- A robot's weld cables and water hoses lie in a rolling loop round the forearm. This part guards the far half of it, from -90° to 90° (0° is the far side, 90° up).
- Datum: a plane across the elbow housing, 35 mm behind its machined front face. From that face a round seat of 160.8 mm radius runs back 32.5 mm, with M6 threads 21 mm ahead of the datum at -20°, 25° and 70°.
- The near half is a separate piece. Inside each joint a curved strap has an M6 thread at 5° to either side, 245 mm from the datum.
- A clamp for the 43 mm bundle is screwed on inside with one M6, at -65°, 145 mm.
- The bundle enters at -25°, 145 mm, through a rubber grommet for a 64 mm hole.
- A turning drum of 175 mm inner radius begins at 275 mm and must overlap.
- Spatter; hands reach in for service. 400 a year.

It is a guard with light loads, so 2 mm DC01 sheet is enough: laser cut flat with all its holes, then rolled. No tool is needed.

The inner radius is 161 mm, 0.2 mm off the seat. The sheet starts 7 mm ahead of the datum and is 278 mm long, so it laps the seat by 28 mm and reaches 10 mm into the turning drum. There its outside, at 163 mm, leaves a 12 mm gap.

Each end stops 0.2° short, and the near half's designer is asked for the same at both of its ends. That leaves 1.1 mm between the halves, and 0.5 mm once the screws have pulled them down. With 0.1° the gap would be 0.56 mm, a little too tight: drawn 0.2 mm down to the seat, each half takes up π × 0.2 = 0.63 mm, so the edges would meet just before it seats.

Six holes of 6.6 mm serve three seat screws, two strap screws and the bundle's clamp; the 64 mm inlet takes the grommet. The edges are broken by 0.3 mm and brushed, because fitters reach past them and hoses lie near.

CAD program (CadQuery, mm):

```python
"""Rear drum.

The origin lies on the forearm's axis, 255 mm behind the datum; z runs forward, x to the far side (0°) and y up (90°).
"""

import cadquery as cq

EDGE_BREAK = 0.3
CLEARANCE = {3: 3.4, 4: 4.5, 5: 5.5, 6: 6.6, 8: 9, 10: 11, 12: 13.5, 16: 17.5}
DRUM_SHEET = 2
DRUM_SCREW_X = 276
DRUM_SCREW_ANGLES = (-20, 25, 70, 110, 155, 200)
STRAP = (488, 512)
STRAP_HOLE = 5
REAR_DRUM_RADIUS, REAR_DRUM_START, REAR_DRUM_END = 161, 262, 540
DRUM_SEAM, DRUM_INLET = 0.4, (-25, 400, 64)  # degrees left open at each joint, half by each piece; the inlet for the weld lines: angle, place, diameter
LOOP_END = (-65, DRUM_INLET[1])

DRUM_SCREWS = [(a, DRUM_SCREW_X) for a in DRUM_SCREW_ANGLES]
STRAP_SCREWS = [(side + a, sum(STRAP) / 2) for side in (-90, 90) for a in (-STRAP_HOLE, STRAP_HOLE)]


def radial_rod(d, angle, z):
    """A rod that points outward at that angle, through one side of the drum."""
    return (
        cq.Workplane("YZ", origin=(100, 0, z))
        .circle(d / 2)
        .extrude(100)
        .rotate((0, 0, 0), (0, 0, 1), angle)
    )


start = -90

# A rolled sheet, from that angle through half a turn, less the seam.
drum = (
    cq.Workplane("XZ")
    .moveTo(REAR_DRUM_RADIUS + DRUM_SHEET / 2, (REAR_DRUM_START + REAR_DRUM_END) / 2)
    .rect(DRUM_SHEET, REAR_DRUM_END - REAR_DRUM_START)
    .revolve(180 - DRUM_SEAM, (0, 0, 0), (0, 1, 0))
    .rotate((0, 0, 0), (0, 0, 1), start + DRUM_SEAM / 2)
)

# A blank that is too large for the tumbler has its edges broken by hand, on both sides.
drum = drum.edges().filter(lambda e: abs(e.Length() - DRUM_SHEET) > 0.01).chamfer(EDGE_BREAK)

for angle, z in [*DRUM_SCREWS, *STRAP_SCREWS, LOOP_END]:
    drum = drum.cut(radial_rod(CLEARANCE[6], angle, z))
drum = drum.cut(radial_rod(DRUM_INLET[2], DRUM_INLET[0], DRUM_INLET[1]))

result = drum
```
